Lifting the lid of a gel tank pulls two sockets off two fixed plugs, and so cuts the supply. This is the socket, 6,000 a year. Lengths are from its mouth.

1. It accepts a standard 4 mm plug, 19 mm deep. In use a sprung plug, 4.25 mm across its free leaves, enters only 6.3 mm, several times a day.
2. It stands in a plastic grip on a shoulder with a 5 mm opening. The room round it is 6.6 mm across at the shoulder and widens to 7 mm at 21.5 mm.
3. The mouth must be free to move 0.5 mm sideways to find the plug, while the far end stays centred.
4. Soft plastic is moulded in behind it, from 22.5 mm onward, and must not run down to the mouth.
5. A 1 mm² flexible copper lead is soldered on, ending within 33 mm.
6. It carries up to 0.33 A, at up to 150 V, in damp air. Withdrawal pulls with about 4 N.

Every feature is round about one axis, so the socket is turned from free-cutting brass bar, then gold plated over nickel against damp and wear.

The bore is reamed to 4 mm for 19 mm. A 60° cone opens it to 5 mm at the mouth and gathers in the sprung leaves.

The body is 5.6 mm across, which leaves 0.5 mm all round in the 6.6 mm room and a 0.8 mm wall. At the far end a rim 7 mm across and 1 mm thick fits the room closely. The socket pivots there while its mouth floats, and the same rim shuts off the moulded plastic at 22.5 mm.

Behind the rim is a solder cup, 3.2 mm outside with a 1.6 mm bore 4 mm deep, for the 1 mm² strands. It ends at 27.5 mm. About 2 mm of solid brass separates the cup from the plug bore, so solder cannot run through.

The part in OpenSCAD (millimetres):

```openscad
// Lid socket. Origin at the mouth.

$fn = 96;

SOCKET_BORE = 4;
SOCKET_DEPTH = 19;
SOCKET_MOUTH = 5;
SOCKET_CONE = 60;
SOCKET_DRILL = 3.8;
SOCKET_DRILLED = 19.7;
SOCKET_D = 5.6;
SOCKET_L = 22.5;
SOCKET_RIM_D = 7;
SOCKET_RIM_T = 1;
CUP_D = 3.2;
CUP_BORE = 1.6;
CUP_L = 5;
CUP_DEPTH = 4;

// A round solid about z from its [diameter, z] outline.
module turned(outline) {
    rotate_extrude()
        polygon([for (p = outline) [p[0] / 2, p[1]]]);
}

top = SOCKET_L + CUP_L;
rim = SOCKET_L - SOCKET_RIM_T;
point = tan(31) / 2;
lead_in = (SOCKET_MOUTH - SOCKET_BORE) / 2 / tan(SOCKET_CONE / 2);

turned([
    [SOCKET_MOUTH, 0],
    [SOCKET_D, 0],
    [SOCKET_D, rim],
    [SOCKET_RIM_D, rim],
    [SOCKET_RIM_D, SOCKET_L],
    [CUP_D, SOCKET_L],
    [CUP_D, top],
    [CUP_BORE, top],
    [CUP_BORE, top - CUP_DEPTH],
    [0, top - CUP_DEPTH - CUP_BORE * point],
    [0, SOCKET_DRILLED + SOCKET_DRILL * point],
    [SOCKET_DRILL, SOCKET_DRILLED],
    [SOCKET_DRILL, SOCKET_DEPTH],
    [SOCKET_BORE, SOCKET_DEPTH],
    [SOCKET_BORE, lead_in]
]);
```
